The output of a small servo: a gear and shaft that turn the user's horn. Datum: its axis, z 0 at the lower bearing's underside; mm.

- Ball bearings: lower 10 outside, z 0 to 2.5, on a fixed post; upper 6 bore, z 9.5 to 12.
- Driven by a hardened pinion: 14 teeth, module 0.4, 20°, shift +0.3, axis 10.8 away, toothed from z 1.9 to 6.6. Above it, on the same axis, a wheel 14.8 across fills z 6.6 to 8.8.
- Horn: 25-tooth spline, 5.9 across, M3 screw; cover top at z 12.9.
- Holds an acetal sensor drive: disc 8.9 x 1 from z 2.8, jaws 4.2 across up to z 7.6, peg 1.15 across at radius 3.4, up to z 4.7. The sensor's 3 mm shaft stands between the jaws, up to z 7.9.
- Holds a 1.5 x 6 stop pin at radius 5.9, opposite the peg, top at z 9.1. At mid-travel the pin stands on the side away from the pinion; it swings 95° each way, to its stops.
- Takes 0.80 N m, with 40 N across the shaft at z 15.2.
- 100,000 a year.

Gear and shaft are one piece, so no joint can slip under 0.80 N m. I turn it from 420 stainless bar already tempered to about 30 HRC, then hob the teeth and cut the spline on a gear shaper, as the 6 mm journal below it would stop a broach. No hardening follows to distort them.

The centres give 40 teeth. The 3.6 mm face ends at z 5.9, 0.7 mm below the neighbouring wheel. That wheel reaches within 3.4 mm of this axis, so the neck is 5.9 mm across and clears it by 0.4 mm.

The lower bearing sits inside a 14 mm hub, which saves the height of a journal below. A collar at z 9.3 leaves 0.2 mm of end float under the upper bearing. Stepped bores above the lower seat take the sensor drive, with a small hole for its peg.

The spline ends in a 5.1 mm groove, where the shaper's cutter runs out. With the M3 thread inside, this is the shaft's weakest section, yet torsion there is only 16 x 800 x 5.1/(π(5.1⁴ - 3⁴)) = 35 MPa.

CAD program (build123d, mm):

```python
"""Output gear. Levels (_Z) are heights above the servo's floor; OUTPUT_Z is the brief's z 0, and the solid's origin."""

import math
from collections import namedtuple
from build123d import *

Gear = namedtuple("Gear", "module teeth shift thinning")
BACKLASH = 0.015
OUTPUT_WHEEL = Gear(0.4, 40, -0.3, BACKLASH)
PRESSURE_ANGLE = 20
SPLINE_TEETH, SPLINE_D, SPLINE_ROOT_D, SPLINE_LAND, SPLINE_EDGE = 25, 5.9, 5.2, 0.1, 0.4
SPLINE_Z, TOP_Z = 39.5, 44
RUNOUT_D, RUNOUT_Z = 5.1, 39  # a groove under the spline, in which its cutter runs out
HORN_THREAD, HORN_PITCH, HORN_SINK = 3, 0.5, 3.5
HORN_THREAD_L, HORN_HOLE_L = 6, 7.5
OUTPUT_Z, HUB_D, OUTPUT_WHEEL_Z, OUTPUT_WHEEL_T = 26.8, 14, 29.1, 3.6  # its face clears the wheel above the pinion with the end play of both taken up
NECK_D, COLLAR_D, COLLAR_T = 5.9, 6.5, 0.3
JAW_BORE, JAW_BORE_Z = 4.4, 35
STOP_PIN_D = 1.5
STOP_PIN_R = 5.9
STOP_PIN_Z = 29.9
STEEL_PRESS = 0.02
BEARING_BORE = 6
BEARING_D = 10
BEARING_W = 2.5
OUTER_LAND_D = 8.8
BEARING_PLAY, END_FLOAT = 0.005, 0.2  # each is pressed into or onto its moulding; the output gear pushes on, and floats between them
JOURNAL_D, LOWER_SEAT_D = BEARING_BORE - BEARING_PLAY, BEARING_D + BEARING_PLAY
UPPER_Z = 36.3
MOUTH = 0.4
COLLAR_Z, POST_TOP_Z = UPPER_Z - END_FLOAT, OUTPUT_Z + BEARING_W
DRIVE_Z = POST_TOP_Z + 0.3
DRIVE_T = 1
PEG_HOLE = 1.2
PEG_L = 0.9
PEG_R = 3.4
ON_BASE = (Align.CENTER, Align.CENTER, Align.MIN)


def levels(origin_z):
    """For a piece whose origin lies at origin_z: the plane at any level of the product."""
    return lambda z: Plane.XY.offset(z - origin_z)


def seat(d, depth, mouth_d, angle=30):
    """A flat-bottomed hole that goes down from z = 0, with a lead-in at this angle to its axis."""
    lead = (mouth_d - d) / 2 / math.tan(math.radians(angle))
    with BuildPart() as hole:
        with BuildSketch(Plane.XZ):
            Polygon((0, 0), (0, -depth), (d / 2, -depth), (d / 2, -lead), (mouth_d / 2, 0), align=None)
        revolve(axis=Axis.Z)
    return hole.part


def polar(radius, angle):
    return radius * math.cos(angle), radius * math.sin(angle)


def tip_d(gear):
    return gear.module * (gear.teeth + 2 + 2 * gear.shift)


def root_d(gear):
    return gear.module * (gear.teeth - 2.5 + 2 * gear.shift)


def half_tooth(gear, radius):
    """Half the angle that an involute tooth spans at this radius, in radians."""
    alpha, pitch_r = math.radians(PRESSURE_ANGLE), gear.module * gear.teeth / 2
    thickness = gear.module * (math.pi / 2 + 2 * gear.shift * math.tan(alpha)) - gear.thinning
    roll = math.acos(min(1, pitch_r * math.cos(alpha) / radius))
    return thickness / (2 * pitch_r) + math.tan(alpha) - alpha - math.tan(roll) + roll


def tooth_gaps(gear):
    """The gaps between a gear's teeth; one tooth stands on +x."""
    pitch, root, rim = 2 * math.pi / gear.teeth, root_d(gear) / 2, tip_d(gear) / 2 + 0.05
    base = gear.module * gear.teeth / 2 * math.cos(math.radians(PRESSURE_ANGLE))
    foot = base if base > root + 0.05 else root
    radii = (foot, (foot + rim) / 2, rim)
    near = [polar(r, half_tooth(gear, r)) for r in radii]
    far = [polar(r, pitch - half_tooth(gear, r)) for r in radii]
    floor = [polar(root, half_tooth(gear, foot)), polar(root, pitch / 2), polar(root, pitch - half_tooth(gear, foot))]
    with BuildSketch() as gap:
        with BuildLine():
            for three in (near, far, floor):
                ThreePointArc(*three)
            Polyline(near[-1], polar(rim + 0.2, pitch / 2), far[-1])
            if foot > root:
                Line(floor[0], near[0])
                Line(floor[-1], far[0])
        make_face()
    with BuildSketch() as gaps:
        with PolarLocations(0, gear.teeth):
            add(gap.sketch)
    return gaps.sketch


def spline_groove(number):
    """The corners of one V groove of the output spline, from tooth tip to tooth tip."""
    pitch, land = 2 * math.pi / SPLINE_TEETH, SPLINE_LAND / SPLINE_D
    root, tip = SPLINE_ROOT_D / 2, SPLINE_D / 2
    return [polar(r, number * pitch + angle) for r, angle in ((tip, land), (root, pitch / 2 - land), (root, pitch / 2 + land), (tip, pitch - land))]


def spline_grooves():
    with BuildSketch() as grooves:
        with PolarLocations(0, SPLINE_TEETH):
            Polygon(*reversed(spline_groove(0)), polar(SPLINE_D / 2 + 0.3, math.pi / SPLINE_TEETH), align=None)
    return grooves.sketch


at = levels(OUTPUT_Z)
wheel_top_z, neck_z = OUTPUT_WHEEL_Z + OUTPUT_WHEEL_T, COLLAR_Z - COLLAR_T
outline = [(0, OUTPUT_Z), (HUB_D / 2, OUTPUT_Z), (HUB_D / 2, OUTPUT_WHEEL_Z),
           (tip_d(OUTPUT_WHEEL) / 2, OUTPUT_WHEEL_Z), (tip_d(OUTPUT_WHEEL) / 2, wheel_top_z),
           (NECK_D / 2, wheel_top_z), (NECK_D / 2, neck_z), (COLLAR_D / 2, neck_z), (COLLAR_D / 2, COLLAR_Z),
           (JOURNAL_D / 2, COLLAR_Z), (JOURNAL_D / 2, UPPER_Z + BEARING_W), (SPLINE_D / 2, RUNOUT_Z),
           (RUNOUT_D / 2, RUNOUT_Z), (RUNOUT_D / 2, SPLINE_Z), (SPLINE_D / 2, SPLINE_Z),
           (SPLINE_D / 2, TOP_Z - SPLINE_EDGE), (SPLINE_D / 2 - SPLINE_EDGE, TOP_Z), (0, TOP_Z)]
with BuildPart() as gear:
    with BuildSketch(Plane.XZ):
        Polygon(*[(r, z - OUTPUT_Z) for r, z in outline], align=None)
    revolve(axis=Axis.Z)
    extrude(at(OUTPUT_WHEEL_Z) * tooth_gaps(OUTPUT_WHEEL), amount=OUTPUT_WHEEL_T, mode=Mode.SUBTRACT)
    extrude(at(SPLINE_Z) * spline_grooves(), amount=TOP_Z - SPLINE_Z, mode=Mode.SUBTRACT)
    # Thread for the horn's screw
    with Locations(at(TOP_Z)):
        add(seat(HORN_THREAD, HORN_THREAD_L, HORN_SINK, 45), mode=Mode.SUBTRACT)
        Hole((HORN_THREAD - HORN_PITCH) / 2, HORN_HOLE_L)
    # Seats of the lower bearing and of the potentiometer drive, with room for its jaws and a hole for its peg
    with Locations(Plane.XY.rotated((0, 180, 0))):
        add(seat(LOWER_SEAT_D, BEARING_W, BEARING_D + MOUTH), mode=Mode.SUBTRACT)
        Hole(OUTER_LAND_D / 2, DRIVE_Z + DRIVE_T - OUTPUT_Z)
        Hole(JAW_BORE / 2, JAW_BORE_Z - OUTPUT_Z)
    with Locations(at(DRIVE_Z + DRIVE_T)), Locations((0, -PEG_R)):
        Cylinder(PEG_HOLE / 2, PEG_L, align=ON_BASE, mode=Mode.SUBTRACT)
        with Locations((0, 0, PEG_L)):
            Cone(PEG_HOLE / 2, 0, 0.3 * PEG_HOLE, align=ON_BASE, mode=Mode.SUBTRACT)  # the drill's point clears the peg's bevelled end
    # Blind hole for the stop pin
    with Locations(at(wheel_top_z)), Locations((0, STOP_PIN_R)):
        Hole((STOP_PIN_D - STEEL_PRESS) / 2, wheel_top_z - STOP_PIN_Z)

result = gear.part
```
